The back of our roof basket has two level rails, one over the other, and I want a plate between them at mid-width. It shows a 50 x 30 mm rating label to the car behind, and ties the rails together.

From the upper rail's centre, the lower rail's centre is 120 mm down and 1 mm further aft. The upper rail is 22 mm in diameter, the lower 20, so their aft faces are flush. The plate goes on after both rails are welded into the frame, so it can't be threaded over an end, and it must hold itself in place while it is welded.

People will lift the basket by this end, which puts about 70 N between the rails. It is coated with the frame and sees rain and salt. 20,000 a year.

With the rails already fixed, the plate has to go on from behind. Its top edge curls 150 degrees over the upper rail, so it hangs there; it then swings down until a 90 degree lip passes under the lower rail. A lip that curled further would block the swing. Both curls have 0.4 mm more radius than their rails, for tube and forming scatter.

It is DC01 sheet, 1.2 mm thick, which curls and welds easily. The 70 N pull is under 1 MPa even across the slots.

The face is 120 mm wide, but only a 75 mm tab is curled at top and bottom. Four slots of 22 x 8 mm sit toward the corners and leave 56 x 34 mm flat in the middle for the label. A progressive die pierces, cuts and curls it, and tumbling takes off the burrs.

The part in CadQuery (millimetres):

```python
"""Rear plate. Lies on z = 0 with its inner face; a hook wraps the upper rail, and a lip goes under the lower one.

On the basket +Y is up and +Z aft. The origin is at the plate's middle, 60 below the hook's axis.
"""

import cadquery as cq

RAIL_RISE = 120
UPPER_D, LOWER_D = 22, 20
PLATE_T = 1.2
PLATE_W, PLATE_H, PLATE_R, TAB_W, HOOK_ANGLE, LIP_ANGLE = 120, 116, 3, 75, 150, 90
PLATE_PLAY = 0.4  # room in hook and lip for tube and forming scatter
HOOK_R, LIP_R = UPPER_D / 2 + PLATE_PLAY, LOWER_D / 2 + PLATE_PLAY
SLOT_L, SLOT_W, SLOT_PITCH = 22, 8, (78, 42)

tabs = cq.Workplane("XY").rect(TAB_W, RAIL_RISE).extrude(PLATE_T)
plate = (
    cq.Workplane("XY")
    .rect(PLATE_W, PLATE_H)
    .extrude(PLATE_T)
    .edges("|Z")
    .fillet(PLATE_R)
    .union(tabs)
)

# inner corners between the plate and its tabs
plate = (
    plate.edges("|Z")
    .filter(lambda e: abs(e.Center().x) < TAB_W / 2 + 1 and abs(e.Center().y) < PLATE_H / 2 + 1)
    .fillet(PLATE_T)
)

slots = (
    cq.Workplane("XY")
    .rarray(*SLOT_PITCH, 2, 2)
    .slot2D(SLOT_L, SLOT_W)
    .extrude(PLATE_T)
)
plate = plate.cut(slots)

for side, r, angle in ((1, HOOK_R, HOOK_ANGLE), (-1, LIP_R, LIP_ANGLE)):
    bend = (
        cq.Workplane("XZ", origin=(0, side * RAIL_RISE / 2, 0))
        .center(0, PLATE_T / 2)
        .rect(TAB_W, PLATE_T)
        .revolve(angle, (0, -r - PLATE_T / 2, 0), (-side, -r - PLATE_T / 2, 0))
    )
    plate = plate.union(bend)

result = plate
```
